Four fans have to draw air through the whole core of a radiator, and this part joins them to it. Ten a year.

Measure from the radiator's front face, its vertical centreline and the deck it stands on. The open core is 393 mm wide, from 35 to 338 mm high, and lies 3 mm behind that face. There are M5 threads in the face 120 mm either side of the centreline, at heights of 15 and 361 mm. Hoses 24 mm across leave the face 167 mm to the right at 383 mm, and 174 mm to the left at 18 mm; they and their clips must stay reachable.

The fans are 140 mm square and 51 mm thick, with a 135 mm opening and M4 screws on a 124.5 mm square. Each has a 3 mm guard. With the guards they weigh 2 kg in all. The next unit, a filter 52 mm across, stands 100 mm from the radiator's face, 170 mm to the right and 105 mm up; it is screwed to the deck from above. Fans must come off from the front, with no access behind.

The four openings cover only 48% of the core, so the fans need a box behind them where the air can spread. Fans and guards take 54 of the 100 mm, and I make the box 42 mm deep, which leaves 4 mm between guard and filter. The heads of M4 cap screws are 4 mm high too, but they sit above and below the filter. The fan behind it comes off once the filter is unscrewed from the deck.

It is 2 mm 5052, laser-cut and bent: a flat front, four walls, and a lip above and below for the M5 screws. The lips are only 300 mm wide, so they end before the hoses. Elsewhere the walls stop 1 mm from the radiator, so only the lips seat on it.

Through any gap round the box the fans draw air past the core. In a box 384 mm wide the side walls would stand before the core, 4 mm off it. With upper and lower walls that start 8 mm from the radiator beyond the lips, and 4 mm open at each corner, that would make some 43 cm² in all, against 573 cm² of fan openings. So the box is 400 mm wide, and its side walls stand before the radiator's solid edges, which are 6 mm wide beside the core. Beyond the lips the upper and lower walls run on toward the radiator, and at the corners they reach over the ends of the side walls. What stays open is 1 mm along these edges and a small notch at the ends of the bends: some 11 cm², or 2% of the fan openings, which I accept.

Inside, the box is 396 mm wide and 308 high, so it covers the whole core. The fans stand 9 mm in from the upper and lower walls and 18 mm in from the side walls, clear of the bends. Nobody can hold a nut behind them, so sixteen holes take clinch nuts M4, drilled after bending.

The model, in CadQuery:

```python
"""Fan shroud."""

import cadquery as cq

SIDES = (-1, 1)
CLEAR = {3: 3.4, 4: 4.5, 5: 5.5, 6: 6.6, 8: 9, 10: 11, 12: 13, 16: 17}  # clearance holes
CLINCH = {4: (5.4, 7.9, 2), 5: (6.4, 8.7, 2), 6: (8.7, 11, 4)}  # self-clinching nuts: hole, body, height
SHROUD_T, SHROUD_DEEP, SHROUD_W, SHROUD_FOOT, SHROUD_TOP, SHROUD_LIP, SHROUD_LIP_W = 2, 42, 400, 32, 344, 26, 300
SHROUD_SCREWS = [(y, z) for y in (-120, 120) for z in (15, 361)]
FAN_HOLES = 124.5
FAN_BORE = 135
FANS = [(y, z) for z in (113, 263) for y in (-110, 110)]


def block(x0, x1, y0, y1, z0, z1):
    """A box between its faces."""
    return cq.Workplane("XY").box(abs(x1 - x0), abs(y1 - y0), abs(z1 - z0)).translate(((x0 + x1) / 2, (y0 + y1) / 2, (z0 + z1) / 2))


def pegs(d, length, x, points):
    """Cylinders along x that start at the points (y, z)."""
    return cq.Workplane("YZ", origin=(x, 0, 0)).pushPoints(points).circle(d / 2).extrude(length)


def rounded(body, radius, points):
    """Fillets the edges that have their middles at the points."""
    edges = [body.edges(cq.selectors.NearestToPointSelector(p)).val() for p in points]
    return body.newObject(edges).fillet(radius)


def grid(du, dv, u=0, v=0):
    """Four points round (u, v)."""
    return [(u + a * du / 2, v + b * dv / 2) for a in SIDES for b in SIDES]


FAN_BOLTS = [p for y, z in FANS for p in grid(FAN_HOLES, FAN_HOLES, y, z)]


def make_fan_shroud():
    t, deep, half, bend = SHROUD_T, SHROUD_DEEP, SHROUD_W / 2, 2 * SHROUD_T + 1
    foot, top = SHROUD_FOOT, SHROUD_TOP

    hat = [(t, foot - SHROUD_LIP), (t, foot), (deep, foot), (deep, top), (t, top), (t, top + SHROUD_LIP)]
    hat += [(0, top + SHROUD_LIP), (0, top - t), (deep - t, top - t), (deep - t, foot + t), (0, foot + t), (0, foot - SHROUD_LIP)]
    shroud = cq.Workplane("XZ").polyline(hat).close().extrude(half - bend, both=True)
    shroud = rounded(shroud, t, [(t, 0, foot), (deep - t, 0, foot + t), (deep - t, 0, top - t), (t, 0, top)])
    shroud = rounded(shroud, 2 * t, [(0, 0, foot + t), (deep, 0, foot), (deep, 0, top), (0, 0, top - t)])
    for s in SIDES:  # the lips end before the hoses
        shroud = shroud.cut(block(-1, 3 * t + 2, s * SHROUD_LIP_W / 2, s * half, 0, top + 2 * SHROUD_LIP))

    section = [(1, -half), (deep, -half), (deep, half), (1, half)]
    section += [(1, half - t), (deep - t, half - t), (deep - t, t - half), (1, t - half)]
    sides = cq.Workplane("XY", origin=(0, 0, foot + bend)).polyline(section).close().extrude(top - foot - 2 * bend)
    middle = (foot + top) / 2
    sides = rounded(sides, t, [(deep - t, s * (half - t), middle) for s in SIDES])
    sides = rounded(sides, 2 * t, [(deep, s * half, middle) for s in SIDES])
    shroud = shroud.union(sides)

    for s in SIDES:  # clear of the bends, the walls run on to 1 mm from the radiator and from each other
        for z in (foot, top - t):
            shroud = shroud.union(block(1, deep - bend, s * (SHROUD_LIP_W / 2 + t), s * half, z, z + t))
        shroud = shroud.union(block(1, deep - bend, s * (half - t), s * half, foot + t + 1, top - t - 1))

    return (
        shroud.cut(pegs(FAN_BORE, -t, deep, FANS))
        .cut(pegs(CLINCH[4][0], -t, deep, FAN_BOLTS))
        .cut(pegs(CLEAR[5], t, 0, SHROUD_SCREWS))
    )


result = make_fan_shroud()
```
